One jaw of a flask clamp is carried by the clamp's arm; the other swings against it. Datum: the hinge axis, with distances toward the vessel called forward and those toward the other jaw called above.

- Arm: a 7 mm rod, its axis 12.7 mm below the datum, ending 14 mm forward. It leaves to the rear and is joined for good.
- Travel stop: a 3 mm wire, joined on 5.5 mm above the datum and 2.2 mm to one side of the arm's centre plane, runs rearward from 3 mm behind the datum.
- Hinge: a 3 mm rivet. The other jaw's ears straddle this one, 11 mm apart inside.
- Closing bolt: it swings on a 3 mm pin, 26 mm forward and 9 mm below the datum. Its eye is 7 mm wide and pulls with up to 200 N.
- Vessel: parallel to the hinge axis, 12 to 30 mm across, centred 63 mm forward and pressed with up to 82 N. A 2 mm soft lining goes between.
- Wiped with water and ethanol.
- 30,000 a year.

Arm, bolt eye and hinge share one centre plane, so the jaw is a channel that opens into a pad, pressed in one piece from 1.5 mm S355.

The channel's round floor has a 3.7 mm inside radius. It takes the 7 mm rod and the 7 mm eye with 0.2 mm a side. Outside it is 10.4 mm wide, which leaves 0.3 mm a side between the other jaw's ears. Its walls rise into two ears, which carry the hinge; one also carries the stop wire.

The pad is 27 mm wide, with a V notch 28 mm long and 4 mm deep whose bottom is 63 mm forward. Two flanks centre any round vessel. The channel runs out into the pad as a rib, which stiffens the sheet where the pad's load enters.

Both rivet holes are 3.2 mm and are pierced after forming, so that they line up. A shallow dimple under the floor marks the spot weld to the rod. The jaw is plated after welding.

The part in CadQuery (millimetres):

```python
"""Fixed jaw. The origin is on the channel's axis, 12.5 mm below the hinge; x runs rearward and y up, toward the other jaw."""

import math

import cadquery as cq

JAW_T, JAW_BEND_R, RIB_BLEND = 1.5, 4, 1.5
SHANK_D = 7
SHANK_PLAY = 0.2
FIXED_R = SHANK_D / 2 + SHANK_PLAY  # inside the ribs
PAD_W, PAD_CORNER = 27, 1.5
TIP_X, APEX_X, PAD_END_X, ARM_X, EAR_X, TAIL_X = -86, -63, -41, -37, -9, 10
LAND_Y, NOTCH_L, NOTCH_H = 4.5, 28, 4  # shut, the lined notches leave a circle of 9.4
NOSE_X, NOSE_Y = -49, 8  # the rib runs out in an arc about this point
THROAT_R = 4
FORM_H, FORM_MARGIN = 22, 10  # the pressing before it is trimmed
FIXED_PIVOT, FIXED_FLANGE, FIXED_EAR, FIXED_CORNERS = 12.5, 8, 19.5, (6, 2)
PIVOT_D, PIN_D, RIVET_PLAY = 3, 3, 0.2  # the jaws' rivet and the bolt's
FIXED_W = 2 * (FIXED_R + JAW_T)
SPOT_X, SPOT_R, SPOT_H = 1, 20, 0.25  # the electrode's dimple over the shank
BOLT_X = -26
BOLT_Y = 3.5


def side_prism(points, corners):
    """A side profile drawn across the jaw, with the given (corner, radius) pairs rounded."""
    body = cq.Workplane("XY").workplane(offset=-PAD_W).polyline(points).close().extrude(2 * PAD_W)
    for (x, y), radius in corners:
        body = body.edges("|Z").edges(cq.selectors.NearestToPointSelector((x, y, 0))).fillet(radius)
    return body


def rib_profile(r, top):
    """The rib's round-bottomed section, open up to top."""
    return (
        cq.Workplane("YZ", origin=(NOSE_X, 0, 0))
        .moveTo(0, r)
        .threePointArc((-r, 0), (0, -r))
        .lineTo(top, -r)
        .lineTo(top, r)
        .close()
    )


def jaw_form(rib_r, grow=0):
    """The solid that fills a jaw's inner face, or a face that lies grow outside it."""
    start, end, r = TIP_X - FORM_MARGIN, TAIL_X + FORM_MARGIN, rib_r + grow
    nose = rib_profile(r, NOSE_Y).revolve(90, (NOSE_Y, 0), (NOSE_Y, -1))
    rib = nose.union(rib_profile(r, FORM_H).extrude(end - NOSE_X))

    # the pad's land, V notch and land, then the arm at 45 degrees
    slope = math.atan2(NOTCH_H, NOTCH_L / 2)
    notch_shift, arm_shift = grow * math.tan(slope / 2), grow * math.tan(math.pi / 8)
    land, top = LAND_Y - grow, FORM_H - grow
    tight, wide = JAW_BEND_R - grow, JAW_BEND_R + grow
    bends = [
        ((APEX_X - NOTCH_L / 2 - notch_shift, land), tight),
        ((APEX_X, LAND_Y - NOTCH_H - grow / math.cos(slope)), wide),
        ((APEX_X + NOTCH_L / 2 + notch_shift, land), tight),
        ((ARM_X + arm_shift, land), wide),
        ((ARM_X + FORM_H - LAND_Y + arm_shift, top), tight),
    ]
    points = [(start, land), *(corner for corner, _ in bends), (end, top),
              (end, FORM_H + FORM_MARGIN), (start, FORM_H + FORM_MARGIN)]
    pad = side_prism(points, bends)

    def on_seam(edge):
        """Whether an edge lies where the rib meets the pad."""
        middle = edge.positionAt(0.5)
        vertex = cq.Vertex.makeVertex(*middle.toTuple())
        return middle.x < end - JAW_T and all(vertex.distance(body.val()) < 1e-3 for body in (pad, rib))

    return pad.union(rib).edges().filter(on_seam).fillet(RIB_BLEND + JAW_T - grow)


def jaw(rib_r, pivot, flange, ear, ear_r, tail_r):
    """A pressed jaw: a V pad, and a round rib that deepens into a channel with two ears."""
    neck, back = rib_r + 2 * JAW_T + RIB_BLEND, -rib_r - 2 * JAW_T
    plan = (
        cq.Workplane("XZ")
        .workplane(offset=-FORM_H)
        .polyline([(TIP_X, -PAD_W / 2), (PAD_END_X, -PAD_W / 2), (ARM_X, -neck), (TAIL_X, -neck),
                   (TAIL_X, neck), (ARM_X, neck), (PAD_END_X, PAD_W / 2), (TIP_X, PAD_W / 2)])
        .close()
        .extrude(2 * FORM_H)
        .edges("|Y")
        .filter(lambda e: e.Center().x < ARM_X - PAD_CORNER)
        .fillet(PAD_CORNER)
    )
    side = side_prism(
        [(TIP_X, back), (TAIL_X, back), (TAIL_X, ear), (EAR_X, ear), (EAR_X, flange), (TIP_X, flange)],
        [((EAR_X, flange), THROAT_R), ((EAR_X, ear), ear_r), ((TAIL_X, ear), tail_r)],
    )
    return (
        jaw_form(rib_r, JAW_T)
        .cut(jaw_form(rib_r))
        .intersect(plan)
        .intersect(side)
        .cut(cross_hole(0, pivot, PIVOT_D + RIVET_PLAY))
    )


def cross_hole(x, y, diameter):
    """The cutter for a rivet hole through both sides."""
    return cq.Workplane("XY", origin=(x, y, -PAD_W / 2)).circle(diameter / 2).extrude(PAD_W)


result = (
    jaw(FIXED_R, FIXED_PIVOT, FIXED_FLANGE, FIXED_EAR, *FIXED_CORNERS)
    .cut(cross_hole(BOLT_X, BOLT_Y, PIN_D + RIVET_PLAY))
    .cut(cq.Workplane("XY", origin=(SPOT_X, SPOT_H - FIXED_W / 2 - SPOT_R, 0)).sphere(SPOT_R))
)
```
